In an aircraft's ducted fan, 24 blades are held by their flat roots between a hub plate in front and a second piece behind, which is wanted here. About the fan's axis, each blade has two M6 screws on one radius line, 90 and 104 mm out, every 15°. They come from the front through hub and root, each 10 mm thick, with a plain shank of 20 mm and then 10 mm of thread, and nothing can hold a nut behind them. At 4,600 rpm each blade pulls outward with about 11 kN, and half of that should go into this piece. Inside it turns a flange 118 mm across, which must stay clear. The hub's outer radius is 112, and nothing should stand out beyond it into the air. It is exposed to rain. Two per aircraft are 120 a year.

If only the hub held the blades, each screw would work in single shear and tip. A second plate behind the roots shares the load. A closed ring suits it best, because the pulls all round balance in its hoop.

With 5.5 kN from each blade the hoop force is 24 x 5.5/(2π) = 21 kN. The ring's own mass adds 1.8 kN at 4,600 rpm, which makes 22.8 kN. The ring runs from radius 82 to 112 and is 9.53 mm thick. Less two holes of 6 mm with their wider mouths, 171 mm² remain, so the stress is about 133 MPa. At the edges of the holes it is about 2.2 times as high, near 290 MPa. 7075-T6 yields at about 500 MPa, so the ring bears the pull, but the margin for starts and stops is not wide, and it needs edges without cracks.

No nuts fit behind, so all 48 holes are tapped M6. The screws' thread begins right at the ring's front face, and its run-out may be 2.5 pitches long, which is 2.5 mm. In a plain tapped hole it would jam before the heads clamp the blades. So each hole is opened to 6.1 mm, 3 mm deep from the front, with 0.5 mm to spare for tolerances. That leaves 6.5 mm of thread, which is enough for M6 in this alloy. Two screws a blade also fix its angle.

The bore clears the flange's edge by 23 mm, and the rim is level with the hub. A flat ring is cut by water jet, then drilled, opened at the front, tapped, anodised and painted. A paint mark shows the front, because the ring would also go on back to front, and then the screws would jam. A laser would leave fine cracks in the edges of 7075, and the ring could break from them.

The part in build123d (millimetres):

```python
"""Fan ring."""

import math
from functools import cache
from itertools import count
from build123d import *

LUG_T = 9.53
FAN_BLADES = 24
FAN_BOLT_R, FAN_BOLT, FAN_RING_R = (90, 104), 6, 82
FAN_RELIEF = (6.1, 3)  # the holes' mouths in the front face, for the run-out of the screws' thread: diameter, depth
MOTOR_R = 112
PLAN = Plane.XY


def sind(angle):
    return math.sin(math.radians(angle))


def cosd(angle):
    return math.cos(math.radians(angle))


def spread(first, last, count):
    return [first + (last - first) * k / count for k in range(count + 1)]


def polar(r, angle):
    return r * cosd(angle), r * sind(angle)


def disc(a, b, d, plane=PLAN):
    return plane * Face(Wire([Edge.make_circle(d / 2, Plane((a, b, 0)))]))


def cut(*faces):
    for face in faces:
        add(face, mode=Mode.SUBTRACT)


def holes(d, points):
    cut(*(disc(a, b, d) for a, b in points))


def plate(sketch, thick):
    with BuildPart() as part:
        extrude(sketch.sketch, amount=thick / 2, both=True)
    return part.part


def circle_of(r, angles):
    return [polar(r, angle) for angle in angles]


FAN_ANGLES = spread(0, 360, FAN_BLADES)[:-1]
FAN_HOLES = [hole for r in FAN_BOLT_R for hole in circle_of(r, FAN_ANGLES)]


@cache
def make_fan_ring():
    """It lies behind the blade roots and takes half of their pull; two screws clock each blade."""
    with BuildSketch() as sketch:
        Circle(MOTOR_R)
        Circle(FAN_RING_R, mode=Mode.SUBTRACT)
        holes(FAN_BOLT, FAN_HOLES)
    blank = plate(sketch, LUG_T)
    with BuildPart() as part:
        add(blank)
        front = PLAN.offset(LUG_T / 2)  # toward the blade roots
        extrude(Sketch([disc(x, y, FAN_RELIEF[0], front) for x, y in FAN_HOLES]), amount=-FAN_RELIEF[1], mode=Mode.SUBTRACT)
    return part.part


result = make_fan_ring()
```
